- Backs the bottom flange of a polyethylene globe from inside, so that its screws can squeeze a gasket evenly for years.
- Four together go round the flange; 200 a year.
- Datum: the globe's upright axis and the flange's inner face. One piece serves 0° to 90°.
- The flange is 3 mm thick, and flat from radius 86, where its mouth begins, to radius 108.
- M4 screws come up from below at radius 96, at 15°, 45° and 75°. They stand up to 5.6 mm above the flange.
- The pieces go in through the 172 mm mouth, and must stay put while the globe is off.
- Under the flange lies a greased EPDM gasket of 40 Shore, from radius 90.5 to 103, which the screws squeeze from 2 to 1.6 mm.
- Worst load: the gasket's squeeze, and on top of it a 17 kg drone lifted by its globe, 170 N over twelve screws.
- Damp air inside, salt air when open.

Polyethylene creeps under a screw and holds no thread, so the thread belongs in metal and the load must spread. A full ring 210 mm across would not pass the mouth. A quarter, 129 mm long, goes in flat.

It is laser-cut from 6 mm aluminium 5052, then drilled, tapped and anodised. Six millimetres hold the screws' whole 5.6 mm. Grease lets the gasket spread, so squeezing it by a fifth takes only about 0.4 MPa on 7,400 mm², or 3,000 N: some 250 N a screw. The lift adds only 170 / 12 = 14 N each. An M4 thread this deep in aluminium holds thousands of newtons, so the thickness serves even pressure more than strength.

The band runs from radius 87 to 105, which keeps it off the mouth's edge and the corner of the wall. It stops 7° short at each end, which still leaves 8° beyond the outer screws. Two M3 threads at radius 92, midway between the M4 ones, take countersunk screws that keep it in place.

CAD program (CadQuery, mm):

```python
"""Globe clamp."""

import math
import cadquery as cq

CLAMP_T = 6
GLOBE_MOUTH_R, GLOBE_SCREWS, GLOBE_SCREW_R, GLOBE_KEEPER_R = 86, 12, 96, 92


def polar(r, angle):
    return r * math.cos(math.radians(angle)), r * math.sin(math.radians(angle))


def round_about(r, count, start=0):
    return [polar(r, start + 360 * k / count) for k in range(count)]


GLOBE_SCREW_HOLES = round_about(GLOBE_SCREW_R, GLOBE_SCREWS, 180 / GLOBE_SCREWS)
GLOBE_KEEPER_HOLES = [polar(GLOBE_KEEPER_R, 90 * k + a) for k in range(4) for a in (30, 60)]
inner = GLOBE_MOUTH_R + 1
outer = 105
screws = GLOBE_SCREW_HOLES
keepers = GLOBE_KEEPER_HOLES
gap = 7

part = (
    cq.Workplane("XY")
    .moveTo(*polar(inner, gap))
    .lineTo(*polar(outer, gap))
    .threePointArc(polar(outer, 45), polar(outer, 90 - gap))
    .lineTo(*polar(inner, 90 - gap))
    .threePointArc(polar(inner, 45), polar(inner, gap))
    .close()
    .extrude(CLAMP_T)
    .edges("|Z")
    .fillet(2)
)

for holes, d in ((screws, 4), (keepers, 3)):
    part = (
        part.faces(">Z")
        .workplane(origin=(0, 0, 0))
        .pushPoints(holes[: len(holes) // 4])
        .hole(d)
    )

result = part
```
